On a palletizing robot's turntable, the harness from below has to meet the arm's harness at plugs, so that either can be changed alone. Design the piece that holds the couplings.

- Five M23 couplers, each put through from behind: thread M25, nut 29 mm across flats.
- One air union: thread M20, nut 24 mm across flats.
- Base: a flat steel deck with two M6 threads, 12 mm deep and 88 mm apart. The line through them runs parallel to the row of couplings, on the side where the arm's plugs go in.
- A fitter pushes on any plug with 100 N, and turns its coupling ring by hand.
- Indoor hall, abrasive dust.
- One per robot, 200 robots a year.

One folded sheet does the job: an upright for the couplings and a foot for the screws. It is cut by laser from 3 mm DC01, with all its holes, and bent once.

The six couplings stand in two rows of three at 44 mm pitch. A 29 mm nut measures 33.5 mm over its corners, so about 10 mm stays free between neighbours. Holes are 25.5 mm for the couplers and 20.5 mm for the union. The rows lie 90 and 134 mm above the deck, on an upright 132 mm wide and 158 mm high.

A push of 100 N on the upper row bends the foot of the upright with 13.4 N m. Over 132 × 3² / 6 = 198 mm³ that is 68 MPa, which the sheet takes without a gusset.

The foot reaches 32 mm forward. Its screws sit 19 mm ahead of the upright, clear of the bend.

The model, in OpenSCAD:

```openscad
// Plug plate. The harness of the waist ends behind it, and that of the arms plugs in before it, so each is changed alone.

$fn = 96;
eps = 0.01;

CLEAR_6 = 6.6;
UNION_D = 20;
PLUG_PLATE = [132, 158];
PLUG_PLATE_T = 3;
PLUG_PLATE_FOOT = 32;
PLUG_PITCH = 44;
PLUG_ROW = 90;
PLUG_PLATE_SCREWS = [[-44, -19], [44, -19]];
COUPLER_D = 25;
PLUGS = [
    ["elbow power", [-1, 1]],
    ["wrist power", [0, 1]],
    ["elbow signal", [-1, 0]],
    ["wrist signal", [0, 0]],
    ["trunk", [1, 1]],
    ["air", [1, 0]]
];  // column and row

function arc(centre, r, from, to, steps = $fn / 4) =
    [for (i = [0 : steps])
        let (a = from + (to - from) * i / steps)
        centre + r * [cos(a), sin(a)]];

// Section of a strip that is bent square, from a foot to an upright wall.
module bent(foot, height, t, r) {
    centre = [-r, r + t];
    polygon(concat(
        [[-foot, 0]],
        arc(centre, r + t, -90, 0),
        [[t, height], [0, height]],
        arc(centre, r, 0, -90),
        [[-foot, t]]
    ));
}

difference() {
    rotate([90, 0, 90])
        linear_extrude(PLUG_PLATE[0], center = true)
            bent(PLUG_PLATE_FOOT, PLUG_PLATE[1], PLUG_PLATE_T, PLUG_PLATE_T);

    for (plug = PLUGS) {
        d = (plug[0] == "air" ? UNION_D : COUPLER_D) + 0.5;
        translate([plug[1][0] * PLUG_PITCH, -eps, PLUG_ROW + plug[1][1] * PLUG_PITCH])
            rotate([-90, 0, 0])
                cylinder(d = d, h = PLUG_PLATE_T + 2 * eps);
    }

    for (p = PLUG_PLATE_SCREWS)
        translate([p[0], p[1], -eps])
            cylinder(d = CLEAR_6, h = PLUG_PLATE_T + 2 * eps);
}
```
